- Pivot of two latch hooks that keep a passenger-carrying column from swinging forward.
- From the middle, each side: fixed steel cheek from 34 to 40 mm; hook, 6 mm thick, from 58 to 64 mm. Between them a loose sleeve on the shaft, 17.5 mm long, keeps the hooks in place sideways. Holes in cheeks, sleeves and hooks will be made to suit.
- The hooks must turn together, 15° each time the latch is opened, and stay square to the shaft. A 12 mm rod, screwed between them 30 mm below the shaft, ties them together.
- Load: 250 N m on the column, caught 124 mm from its pivot, makes 2.0 kN, or 1.0 kN on each hook, across the shaft.
- A return spring adds 75 N at most.
- Splashes and street dirt; a stuck latch is dangerous.
- 600 a year.

The hooks sit outside the cheeks, so the shaft is loaded on two overhanging ends. From a hook's middle to the cheek's face is 21 mm: 1.0 kN × 21 mm on a 15 mm bar gives 63 MPa. Bright free-cutting steel has ample reserve and needs only turning and tapping.

Each end steps down to 12 mm at the hook's inner face. The shoulder gives the hook a square seat. The spigot is 5.5 mm long in a 6 mm hook, so a washer and an M5 screw in the tapped end clamp the hook to the shoulder. Hooks and shaft then turn as one in the cheeks, where the full 15 mm diameter gives more bearing area than the spigots would. The clamping holds by friction alone, so it is the rod that keeps the hooks in line. Zinc plating slows rust, but wears off where the shaft turns in the cheeks. Both bearings must therefore be greased at assembly and at every service, or rust and dirt can seize the latch.

The model, in FreeCAD:

```python
"""Latch shaft."""

import FreeCAD as App
import Part
from FreeCAD import Vector

LATCH_SHAFT_D, LATCH_SPIGOT_D = 15, 12
HOOK_Y, HOOK_T = 58, 6
END_THREAD = 16


def stepped_axle(d, half, end_d, end, thread):
    """A bar with a journal and a tapped hole at each end; z = 0 is its middle."""
    one = [(0, end - END_THREAD), (thread / 2, end - END_THREAD), (thread / 2, end), (end_d / 2 - 0.6, end), (end_d / 2, end - 0.6)]
    one += [(end_d / 2, half), (d / 2 - 0.5, half), (d / 2, half - 0.5)] if end_d < d else []
    return [(r, -z) for r, z in one] + one[::-1]


LATCH_SHAFT = (LATCH_SHAFT_D, HOOK_Y, LATCH_SPIGOT_D, HOOK_Y + HOOK_T - 0.5, 5)
profile = stepped_axle(*LATCH_SHAFT)

points = [Vector(r, 0, z) for r, z in profile]
face = Part.Face(Part.makePolygon(points + points[:1]))
body = face.revolve(Vector(0, 0, 0), Vector(0, 0, 1), 360)

result = body
Part.show(result)
```
